Three linear slides lie side by side on the bench of a laser welding cell, and this cross member carries them. It spans the 1,900 mm between the inner faces of two mild steel side rails, each 100 mm high, with its top flush with theirs.

Measured from mid-span along its centre line, the slide beds come down with M6 screws at 104, 531 and 739 mm to either side. Sheet-metal floors come down with M5 screws at 177.5, 457.5, 800 and 920 mm to either side. Nobody can reach below it to hold a nut.

A loaded carriage puts 450 N on mid-span, and the sag from that must stay under 0.2 mm. The frame may pull by a millimetre while it is being joined, yet the screws have to fit. We need 120 a year.

Sag and threads decide this part. I take S235 rectangular hollow section, 100 mm high to match the side rails and 50 mm deep, sawn to 1,900 mm and welded between them.

With a 6 mm wall the second moment of area is about 1.9 × 10⁶ mm⁴. The sag is then 450 × 1,900³ / (48 × 210,000 × 1.9 × 10⁶) = 0.16 mm. A 3 mm wall would give nearly 0.3 mm and fail.

The same wall holds the screws without nuts: an M6 thread gets six full pitches in it. The six M6 and eight M5 threads go right through the upper wall. They are drilled and tapped through a jig after the frame is welded, so the pull of the welds does not shift them. All bearers get the same holes, so there is only one kind to saw and drill. The tube is painted with the frame.

The model, in build123d:

```python
"""Bearer."""

from functools import cache
from build123d import *

LEAD_IN = 0.5  # chamfer on shaft ends, spigots and seats
PITCH = {3: 0.5, 4: 0.7, 5: 0.8, 6: 1, 8: 1.25, 10: 1.5, 12: 1.75, 16: 2, 20: 2.5}
WIDTH = 2000
TUBE, TUBE_WALL, TUBE_R = 50, 3, 6
LIGHT = (TUBE_WALL, TUBE_R)
HEAVY = (6, 9)
TOP_RAIL = 100
BEARER = WIDTH - 2 * TUBE
STATIONS = (-635, 0, 635)
TRAY_SCREWS, EDGE_TRAY_SCREWS = (-140, 140), (800, 920)
BED_SCREW_X = 104
WAYS = {sign + name: Vector(*(float(sign + "1") * (k == i) for k in range(3))) for i, name in enumerate("XYZ") for sign in "+-"}
MACHINING = {}  # for each piece: its blank, and the list of what is drilled, tapped, bored and faced in it


def spots(way, level, points=((0, 0),), frame=Location()):
    """Places on a face that looks along way and lies at that level; points give the two other coordinates."""
    k = "XYZ".index(way[1])
    return [frame * Location(Plane((*p[:k], level, *p[k:]), (0, 1, 0) if k == 0 else (1, 0, 0), WAYS[way])) for p in points]


def profile(points, chamfer=LEAD_IN):
    """Half the section of a round piece from (diameter, z) points, with its square outer corners chamfered."""
    points = [Vector(d / 2, 0, z) for d, z in points]
    triples = list(zip(points[-1:] + points, points, points[1:] + points[:1]))
    sense = sum(p.cross(b).Y for _, p, b in triples)
    result = []
    for a, p, b in triples:
        u, v = (p - a).normalized(), (b - p).normalized()
        size = min(chamfer, 0.4 * (p - a).length, 0.4 * (b - p).length)
        result += [p - u * size, p + v * size] if size and p.X > 0 and abs(u.dot(v)) < 0.01 and u.cross(v).Y * sense > 0 else [p]
    return Face(Wire.make_polygon(result))


def stepped(outside, inside=None, chamfer=LEAD_IN):
    """A profile from lists [z, diameter, z, diameter, ..., z] of the steps outside and inside."""
    walk = lambda steps: [(steps[k], z) for k in range(1, len(steps), 2) for z in (steps[k - 1], steps[k + 1])]
    return profile(walk(outside) + walk(inside or [outside[0], 0, outside[-1]])[::-1], chamfer)


def machine(piece, kind, places, cutter, **sizes):
    if not hasattr(piece, "blank"):
        piece.blank, piece.cuts = piece.part, []
    piece.cuts += [dict(kind=kind, at=place, **sizes) for place in places]
    add([place * cutter for place in places], mode=Mode.SUBTRACT, clean=False)


def bit(steps, above):
    return Solid.revolve(stepped([above, *steps], chamfer=0), 360, Axis.Z)


def tap(piece, places, size, depth, through=False, pitch=None, above=1):
    """A thread, drawn at its major diameter; a blind one is drilled three pitches deeper, a through one is tapped two pitches past the wall."""
    pitch = pitch or PITCH[size]
    core = round(size - pitch + 0.001, 1)
    steps = [size, -depth - 2 * pitch, core, -depth - 4 * pitch] if through else [size, -depth, core, -depth - 3 * pitch]
    machine(piece, "tap", places, bit(steps, above), d=size, core=core, pitch=pitch, depth=depth, through=through, above=above)


def finished(piece):
    result = piece.part
    MACHINING[id(result)] = (getattr(piece, "blank", result), getattr(piece, "cuts", []))
    return result


def box_tube(length, height, deep=TUBE, gauge=LIGHT):
    """A length of rectangular hollow section along x."""
    wall, radius = gauge
    with BuildSketch(Plane.YZ) as ring:
        RectangleRounded(deep, height, radius)
        RectangleRounded(deep - 2 * wall, height - 2 * wall, radius - wall, mode=Mode.SUBTRACT)
    extrude(ring.sketch, length / 2, both=True)


def frame_tube(length, height, m5=(), m6=(), gauge=LIGHT):
    """A sawn tube with threads in its upper wall; they are drilled and tapped through a jig once the frame is welded."""
    with BuildPart() as tube:
        box_tube(length, height, gauge=gauge)
        for size, points in ((5, m5), (6, m6)):
            if points:
                tap(tube, spots("+Z", height / 2, points), size, gauge[0], through=True)
    return finished(tube)


TRAY_X = [middle * STATIONS[2] / 2 + x for middle in (-1, 1) for x in TRAY_SCREWS] + [side * x for side in (-1, 1) for x in EDGE_TRAY_SCREWS]
BED_X = [x + side * BED_SCREW_X for x in STATIONS for side in (-1, 1)]


@cache
def make_bearer():
    return frame_tube(BEARER, TOP_RAIL, [(x, 0) for x in TRAY_X], [(x, 0) for x in BED_X], HEAVY)


result = make_bearer()
```
